Ten a year are needed of the main cover of a parcel drone's body, which also carries the battery and flight electronics. From the body's centre and belly, its 102 mm wide rim lies at z = 36, from y = -58 to the rounded end at y = 152; M3 inserts wait at z = 34.6 at (±45, -50), (±45, 75.5) and (±35, 126). On top go a 280 g battery, 40 × 118 mm, centred at y = 20 and pressing with 7.4 N in a full climb, with 12 mm straps at y = -28 and 68, and a controller on four M3 studs 4.5 mm long, 30.5 mm square about (4, 112). Two speed controllers, 12 × 38 mm, are stuck on at (±44, 35). A 15.8 × 8.2 mm battery plug, its long side along y, rises at (30, 15), an eight-pole plug passes at (-19.5, 87), and the supply leads of both speed controllers and of two more on the body's sides cross both edges between y = 57 and 70. The cover must lift off with those leads in place. At the round end it closes the top of an 18.4 mm slot, through which a finger swings down to grip the parcel.

A flat 2 mm plate printed in PETG does this without tooling. It prints face down, so that everything on its underside grows upward and needs no support.

The battery is the load. Three ribs, 3 mm deep, stiffen the plate at y = -40, -12 and 55, one at the battery's end and two under it. The straps pass through slots right beside the pack and round the plate itself, so they pull battery and deck together and not on the screws.

The supply leads lie in notches open to the edge, 16 mm deep. With closed holes, the deck could not come off before every lead was unplugged. The two speed controllers on the deck stay on their leads, so they must be peeled off it first; foam tape allows that, hard glue does not.

A 2 mm lip inside the rim locates the cover, and six countersunk screws hold it. The controller's studs are longer than the plate is thick, so four bosses take their inserts in holes 6 mm deep. A tongue at the round end fills the top of the slot.

CAD program (CadQuery, mm):

```python
"""Deck."""

import cadquery as cq

M3_CLEAR = 3.4
M3_INSERT = 4
INSERT_HOLE = 6
BOSS = 8
SINK_D = 6.9  # takes an ISO 10642 M3 head
POD_W, POD_H, POD_STRAIGHT, NOSE = 102, 38, 92, 60
WALL = 1.6
DECK_T = 2
RIM_Z = POD_H - DECK_T
POD_SEAM = 80  # the pod is bonded from three prints that fit the bed
DECK_SEAM = -58
BLOCK_L = 9
LID_SEAT_Z = 34.6
DECK_SCREW_Y, LID_SCREW_X, END_SCREW = -50, 45, (35, 126)
LIP_W, LIP_H, LIP_INSET = 1.2, 2, WALL + 0.25
RIB_H, RIBS = 3, ((-40, 96), (-12, 96), (55, 54))  # place and length
SLOT_W, SLOT_FROM, SLOT_TOP = 18.4, 139, 34  # the finger's way through the pod's end
PACK_W = 40
PACK_Y = 20
STRAP_W = 12
STRAP_YS = (PACK_Y - 48, PACK_Y + 48)
STRAP_SLOT = (2.6, STRAP_W + 0.6)
SOCKET_AT = (30, 15)
SOCKET_L = 15.8
SOCKET_W = 8.2
ESC_W = 12
ESC_DECK_X = 44
FEED_WAY, FEED_NOTCH = (57, 70), 16  # where the speed controllers' feeds pass wall and deck
FLIGHT_AT = (4, 112)
FLIGHT_HOLES = (30.5, 30.5)
LOOM_HOLE, LOOM_SLOT = (-19.5, 87), (14, 7)  # passes the eight-pole plug


def at_height(z):
    return cq.Workplane("XY", origin=(0, 0, z))


def pod_plan(z, y0, inset=0.0):
    """The pod's outline at height z, from y0 to the nose."""
    half, nose = POD_W / 2 - inset, NOSE - inset
    return (
        at_height(z)
        .moveTo(-half, y0)
        .lineTo(half, y0)
        .lineTo(half, POD_STRAIGHT)
        .ellipseArc(half, nose, 0, 180)
        .close()
    )


CORNER_SCREW_Y = POD_SEAM - BLOCK_L / 2
DECK_SCREWS = [(s * x, y) for x, y in ((LID_SCREW_X, DECK_SCREW_Y), (LID_SCREW_X, CORNER_SCREW_Y), END_SCREW) for s in (-1, 1)]


def lid(y0, screws):
    """A flat lid with a locating lip, screw pads and the tongue that closes the finger's slot at its round end."""
    lip = (
        pod_plan(RIM_Z - LIP_H, y0, LIP_INSET)
        .extrude(LIP_H)
        .cut(pod_plan(RIM_Z - LIP_H, y0, LIP_INSET + LIP_W).extrude(LIP_H))
        .cut(at_height(RIM_Z).pushPoints(screws).circle(BOSS - 0.5).extrude(-LIP_H))
    )
    pads = at_height(LID_SEAT_Z).pushPoints(screws).circle(BOSS / 2 - 0.3).extrude(RIM_Z - LID_SEAT_Z)
    tongue_l = POD_STRAIGHT + NOSE + 1 - SLOT_FROM
    tongue = (
        pod_plan(SLOT_TOP, y0)
        .extrude(RIM_Z - SLOT_TOP)
        .cut(pod_plan(SLOT_TOP, y0, LIP_INSET + 0.3).extrude(RIM_Z - SLOT_TOP))
        .intersect(
            at_height(SLOT_TOP)
            .center(0, SLOT_FROM + tongue_l / 2)
            .rect(SLOT_W - 0.5, tongue_l)
            .extrude(RIM_Z - SLOT_TOP)
        )
    )
    return (
        pod_plan(RIM_Z, y0)
        .extrude(DECK_T)
        .union(lip)
        .union(pads)
        .union(tongue)
        .faces(">Z")
        .edges("not <Y")
        .chamfer(0.6)
        .faces(">Z")
        .workplane(origin=(0, 0, POD_H))
        .pushPoints(screws)
        .cskHole(M3_CLEAR, SINK_D, 90)
    )


def way(points, width, length, radius):
    """Cutters for rounded openings through the deck."""
    return at_height(RIM_Z).pushPoints(points).rect(width, length).extrude(DECK_T).edges("|Z").fillet(radius)


deck = lid(DECK_SEAM, DECK_SCREWS)

# ribs under the battery and bosses under the flight controller
for y, length in RIBS:
    deck = deck.union(at_height(RIM_Z - RIB_H).center(0, y).rect(length, WALL).extrude(RIB_H))
flight_posts = at_height(POD_H).center(*FLIGHT_AT).rarray(*FLIGHT_HOLES, 2, 2)
deck = deck.union(flight_posts.circle(BOSS / 2).extrude(-INSERT_HOLE))
deck = deck.cut(
    at_height(POD_H).center(*FLIGHT_AT).rarray(*FLIGHT_HOLES, 2, 2).circle(M3_INSERT / 2).extrude(-INSERT_HOLE)
)

# ways for the straps, the battery's plug and the leads; the feeds lie in open notches, so that the deck lifts off them
feed_y, feed_l = sum(FEED_WAY) / 2, FEED_WAY[1] - FEED_WAY[0]
strap_points = [(side * (PACK_W + STRAP_SLOT[0]) / 2, y) for side in (-1, 1) for y in STRAP_YS]
deck = (
    deck.cut(way(strap_points, *STRAP_SLOT, 0.4))
    .cut(way([SOCKET_AT], SOCKET_W + 1.4, SOCKET_L + 1.4, 1))
    .cut(way([(side * POD_W / 2, feed_y) for side in (-1, 1)], 2 * FEED_NOTCH, feed_l, 2))
    .cut(way([LOOM_HOLE], *LOOM_SLOT, 2))
    .cut(
        at_height(RIM_Z)
        .pushPoints([(side * ESC_DECK_X, feed_y) for side in (-1, 1)])
        .rect(ESC_W, feed_l + 2)
        .extrude(-LIP_H)
    )
)

result = deck
```
